The pilot of a drone sees ahead through a small round video camera in the nose, and this part holds that camera and frames its lens. The camera is a plain cylinder 15.9 mm in diameter and 34 mm long. Its front face belongs 2 mm behind the tip of the nose. The printed nose has a 20.4 mm hole through a boss 22 mm deep, whose face also lies 2 mm behind the tip. In front of the boss's face, the opening widens to 23.4 mm. The camera weighs 14 g and must be removable for repair. The nose meets rain, dust and the odd knock. One goes on each aircraft, 100 a year.

A camera of 14 g loads nothing, so fit and knocks decide the part. I turn it from 6061-T6, with seat and bore in one chucking so that they run true, and anodise it black.

The bore is 16 mm, which leaves a thin film round the camera for silicone; that lets go for a repair. The outside is 20 mm and sits in the nose with 0.2 mm all round for epoxy. This leaves a 2 mm wall. The seat is 16 mm long, enough to hold the camera straight, and its rear edge is chamfered to enter the hole.

A 23 mm lip rests on the boss's face and sets the depth. It is 2 mm thick, so it ends level with the nose and stands that far ahead of the camera's face. A knock then meets metal before glass. A 1 mm chamfer opens the bore in front of the lens.

CAD program (CadQuery, mm):

```python
"""Nose bezel. Z = 0 is the boss's face, 2 mm behind the tip of the nose; +Z points forward."""

import cadquery as cq

BEZEL_D = 23
BEZEL_SEAT = 20
BEZEL_LIP = 2
BEZEL_L = 16
BEZEL_CHAMFER = 1
PILOT_D = 16

bore, seat, rim = PILOT_D / 2, BEZEL_SEAT / 2, BEZEL_D / 2
bezel = (
    cq.Workplane("XZ")
    .polyline([
        (bore, -BEZEL_L),
        (seat - 0.5, -BEZEL_L),
        (seat, 0.5 - BEZEL_L),
        (seat, 0),
        (rim, 0),
        (rim, BEZEL_LIP - 0.8),
        (rim - 0.8, BEZEL_LIP),
        (bore + BEZEL_CHAMFER, BEZEL_LIP),
        (bore, BEZEL_LIP - BEZEL_CHAMFER),
    ])
    .close()
    .revolve(360, (0, 0, 0), (0, 1, 0))
)

result = bezel
```
